- Holds the power switch, charging socket and docking contacts at the back of a delivery robot, behind an opening in its plastic skirt.
- Datum: turning axis, 93 mm above the floor; y back, z up.
- Stands on a flat steel seat at z 0 with M5 threads at (±20, 124) and (±20, 172).
- The skirt's opening is 120 wide and 32 high, centred at z 48. The skirt's inside has a radius of 235 at the opening and 228 below z 10. Nothing behind may show through the opening.
- Two upright 12 mm posts, which carry the skirt, pass the panel at (±59, 205).
- At z 48, outer face at y 222: rocker switch for a 20 mm hole at x 42, with catches 2.1 mm behind its flange; threaded socket, 16 mm, at x −42; insulating contact block, 56 wide and 30 high, held by M4 screws at x ±22.
- Two live brass posts, 5.5 mm hexagon, come through behind the block at x 0, 8 above and below its middle.
- Loads: plugging by hand, a slow push from the dock.
- 1,500 a year.

The parts sit on an upright face and the screws on a level one, so one bend in 2 mm steel does the job. That thickness also lets the rocker switch's catches snap in behind.

The face is 140 by 44 mm, which laps the skirt's opening by 10 mm at each end and 6 mm above and below. Its corners lie √(70² + 222²) = 233 mm from the axis, just inside the skirt's 235. Below the face the sheet narrows to 80 mm, enough for the four M5 screws in the foot, and passes the skirt's posts by 59 − 6 − 40 = 13 mm. The bend sets this width: at 100 mm its edges would lie √(50² + 222²) = 227.6 mm from the axis, only 0.4 mm inside the skirt's 228, and bending and moulding vary by more than that. 80 mm leaves 228 − √(40² + 222²) = 2.4 mm.

The contact posts are live, so they stand free in a window 32 by 29 mm. The nearest edge is 14.5 − 8 − 3.2 = 3.3 mm from a post's corner. The block's screws pass the sheet on either side of the window. White powder coat covers the steel, because the face shows through the skirt. It adds about 0.07 mm to each side, and 2.14 mm would be too thick for the switch's catches at 2.1 mm. So the switch's hole is masked on both faces, 22 mm across, which the switch's 23 mm flange hides.

CAD program (build123d, mm):

```python
"""Service panel."""

import math
from build123d import *

WALL = 3  # moulded covers
BUMPER_R = 250
TOP_Z = 1225
SLOPE_Y, SLOPE_ANGLE = 27, 30  # the back of the head
SERVICE_Z = 141
CHASSIS_Z = (37, 45)
DECK_Z = (232, 236)
TOP_PLATE_Z = (511, 517)
UPRIGHT = (20, 40)
UPRIGHT_X = 70
UPRIGHT_Y = (-125, -85)
FOOT_T = 5
TRAY_BRACKET_T = 4
HEAD_T = 4
HEAD_BRACKET_FOOT = 922
HEAD_ARM_Z = 1191
HEAD_FORK_DOWN = 84
CLEVIS_T = 3
CLEVIS_WIDE = 39
CLEVIS_HIGH = 24
CASTOR_H = 88
BRIDGE_T = 5
BRIDGE_SEATS = (20, (-124, -172))
BRIDGE_TOP = CASTOR_H + BRIDGE_T
BATTERY = (130, 110, 140)
SHEET_T = 2
STRAP_SCREW_X = 79
PAD = (110, 20, 6)
BATTERY_Z = CHASSIS_Z[1] + SHEET_T
BATTERY_TOP = BATTERY_Z + BATTERY[2]
CRADLE_WALL, CRADLE_FLARE = 50, (5, 14)  # the walls open out at the top: so far, over this height
STRAP_Z = BATTERY_TOP + PAD[2] * 2 / 3
LIDAR_Z = 166
CAMERA, CAMERA_AT, CAMERA_TILT = (104, 12, 14), (-146, 497), 35  # the middle of its face; it looks down at the floor ahead
CAMERA_FOOT_Y = -80
SERVICE_Y, SERVICE_X = 222, 42
BLOCK_SCREW_X = 22
CONTACT_WINDOW = (32, 29)
HATCH_T, HATCH_REACH, HATCH_FOOT = 4, 44, 17  # its brackets
CLEAR = {3: 3.4, 4: 4.5, 5: 5.5, 6: 6.6, 8: 9}  # clearance holes, ISO 273 medium


def sin(degrees):
    return math.sin(math.radians(degrees))


def cos(degrees):
    return math.cos(math.radians(degrees))


def tan(degrees):
    return math.tan(math.radians(degrees))


def facing(y):
    """The upright plane at y, seen from the front: x across, z up, its normal forward."""
    return Plane.XZ.offset(-y)


def outline(points):
    """A face through (x, y) or (x, y, corner radius)."""
    with BuildSketch(mode=Mode.PRIVATE) as sketch:
        with BuildLine():
            Polyline(*[p[:2] for p in points], close=True)
        make_face()
        for p in points:
            if len(p) > 2:
                fillet(sketch.vertices().sort_by_distance((*p[:2], 0))[0], p[2])
    face = sketch.face()
    return face if face.normal_at().Z > 0 else -face


SLOPE = Plane((0, SLOPE_Y, TOP_Z), (-1, 0, 0), (0, sin(SLOPE_ANGLE), cos(SLOPE_ANGLE)))  # its y runs up the slope
CAMERA_FACE = Plane((0, *CAMERA_AT), (1, 0, 0), (0, -cos(CAMERA_TILT), -sin(CAMERA_TILT)))
CAMERA_SEAT = Plane(CAMERA_FACE.from_local_coords((0, -CAMERA[2] / 2, -CAMERA[1] / 2)), (1, 0, 0), CAMERA_FACE.y_dir)  # its underside


def hat(half, high, foot, t):
    """The middle line of a hat section, by its inside."""
    right = [(half + t / 2, high + t / 2), (half + t / 2, t / 2), (foot, t / 2)]
    return [(-y, z) for y, z in right[::-1]] + right


def flared_wall(half):
    """The middle line of a wall beside the battery, from its foot up to its lead-in."""
    y, (out, high) = half + (1 + SHEET_T) / 2, CRADLE_FLARE
    return [(y, SHEET_T / 2), (y, CRADLE_WALL), (y + out, CRADLE_WALL + high)]


def under_slope(down):
    spot = SLOPE.from_local_coords((0, -down, -WALL - HEAD_T / 2))
    return spot.Y, spot.Z


HEAD_Y, HEAD_MID = UPRIGHT_Y[0] - HEAD_T / 2, HEAD_ARM_Z - HEAD_T / 2
HEAD_KNEE = under_slope((under_slope(0)[1] - HEAD_MID) / sin(SLOPE_ANGLE))
CHEEK_X = UPRIGHT_X - UPRIGHT[0] / 2 - FOOT_T / 2
SHELF_TIP = CAMERA_SEAT.from_local_coords((0, -CAMERA[1] / 2, -SHEET_T / 2)) - Vector(0, 0, TOP_PLATE_Z[0])
FOLDS = {
    "castor bridge": (hat(40, CASTOR_H - CHASSIS_Z[1], 73, BRIDGE_T), BRIDGE_T),
    "clevis": ([(s * (CLEVIS_WIDE - CLEVIS_T) / 2, z) for s, z in ((-1, CLEVIS_HIGH), (-1, CLEVIS_T / 2), (1, CLEVIS_T / 2), (1, CLEVIS_HIGH))], CLEVIS_T),
    "battery cradle": ([(-y, z) for y, z in flared_wall(BATTERY[1] / 2)[::-1]] + flared_wall(BATTERY[1] / 2), SHEET_T),
    "battery guide": ([*flared_wall(BATTERY[0] / 2)[::-1], (STRAP_SCREW_X + 9, SHEET_T / 2)], SHEET_T),
    "battery strap": (hat(BATTERY[0] / 2 - 3, DECK_Z[1] - STRAP_Z, STRAP_SCREW_X + 9, SHEET_T), SHEET_T),
    "lidar bracket": ([(9, 1.5), (-15, 1.5), (-15, LIDAR_Z - BRIDGE_TOP - 1.5), (-72, LIDAR_Z - BRIDGE_TOP - 1.5)], 3),
    "service panel": ([(113, SHEET_T / 2), (SERVICE_Y - SHEET_T / 2, SHEET_T / 2), (SERVICE_Y - SHEET_T / 2, SERVICE_Z - BRIDGE_TOP + 22)], SHEET_T),
    "camera bracket": ([(SHELF_TIP.Y, SHELF_TIP.Z), (SHELF_TIP.Y - (SHELF_TIP.Z + SHEET_T / 2) / tan(CAMERA_TILT), -SHEET_T / 2), (CAMERA_FOOT_Y + 8, -SHEET_T / 2)], SHEET_T),
    "hatch bracket": ([(-HATCH_FOOT - 8, HATCH_T / 2), (-HATCH_T / 2, HATCH_T / 2), (-HATCH_T / 2, HATCH_REACH + 9)], HATCH_T),
    "mast foot": ([(s * CHEEK_X, z) for s, z in ((-1, 85), (-1, FOOT_T / 2), (1, FOOT_T / 2), (1, 85))], FOOT_T),
    "tray bracket": ([(UPRIGHT_Y[1] + TRAY_BRACKET_T / 2, -56), (UPRIGHT_Y[1] + TRAY_BRACKET_T / 2, -TRAY_BRACKET_T / 2), (160, -TRAY_BRACKET_T / 2)], TRAY_BRACKET_T),
    "head bracket": ([(HEAD_Y, HEAD_BRACKET_FOOT), (HEAD_Y, HEAD_MID - 41), (HEAD_Y + 41, HEAD_MID), HEAD_KNEE, under_slope(HEAD_FORK_DOWN)], HEAD_T),
}


def folded(name, wide):
    """The folded strip, before its outline and holes are cut."""
    path, t = FOLDS[name]
    points = [Vector(*p) for p in path]
    normals = [Vector(0, 0, 1).cross(b - a).normalized() for a, b in zip(points, points[1:])]
    sides = []
    for side in (1, -1):
        row = [tuple(points[0] + normals[0] * side * t / 2)[:2]]
        for p, a, b in zip(points[1:], normals, normals[1:]):
            corner = p + (a + b) * (side * t / 2 / (1 + a.dot(b)))
            row.append((corner.X, corner.Y, t if a.cross(b).Z * side > 0 else 2 * t))
        sides.append(row + [tuple(points[-1] + normals[-1] * side * t / 2)[:2]])
    return Solid.extrude(Plane.YZ.offset(-wide / 2) * outline(sides[0] + sides[1][::-1]), (wide, 0, 0))


def mirrored(points):
    """An outline from its right half."""
    return outline(points + [(-p[0], *p[1:]) for p in points[::-1]])


def holes(plane, *sets, deep=10):
    """Cutters for sets of (diameter, spots), so deep to each side of a plane."""
    return [Solid.make_cylinder(d / 2, 2 * deep, Plane(plane.from_local_coords((*spot, -deep)), plane.x_dir, plane.z_dir)) for d, spots in sets for spot in spots]


def rows(pattern, turns=(1,)):
    across, ys = pattern
    return [(s * across, turn * y) for turn in turns for y in ys for s in (-1, 1)]


def pair(x, y=0):
    return [(-x, y), (x, y)]


z = SERVICE_Z - BRIDGE_TOP
with BuildPart() as panel:
    add(folded("service panel", 150))
    extrude(facing(0) * mirrored([(40, -1), (40, z - 22, 4), (70, z - 22, 4), (70, z + 22, 4)]), amount=BUMPER_R, both=True, mode=Mode.INTERSECT)  # narrow below the face, so that the bend clears the skirt
    add(holes(Plane.XY, (CLEAR[5], rows(BRIDGE_SEATS, (-1,)))), mode=Mode.SUBTRACT)
    add(holes(facing(SERVICE_Y), (20, [(SERVICE_X, z)]), (16.2, [(-SERVICE_X, z)]), (CLEAR[4], pair(BLOCK_SCREW_X, z))), mode=Mode.SUBTRACT)  # rocker switch 20, GX16 socket
    with BuildSketch(facing(SERVICE_Y)), Locations((0, z)):  # the contacts' posts stand free in this window
        RectangleRounded(*CONTACT_WINDOW, 2)
    extrude(amount=SHEET_T, mode=Mode.SUBTRACT)

result = panel.part
```
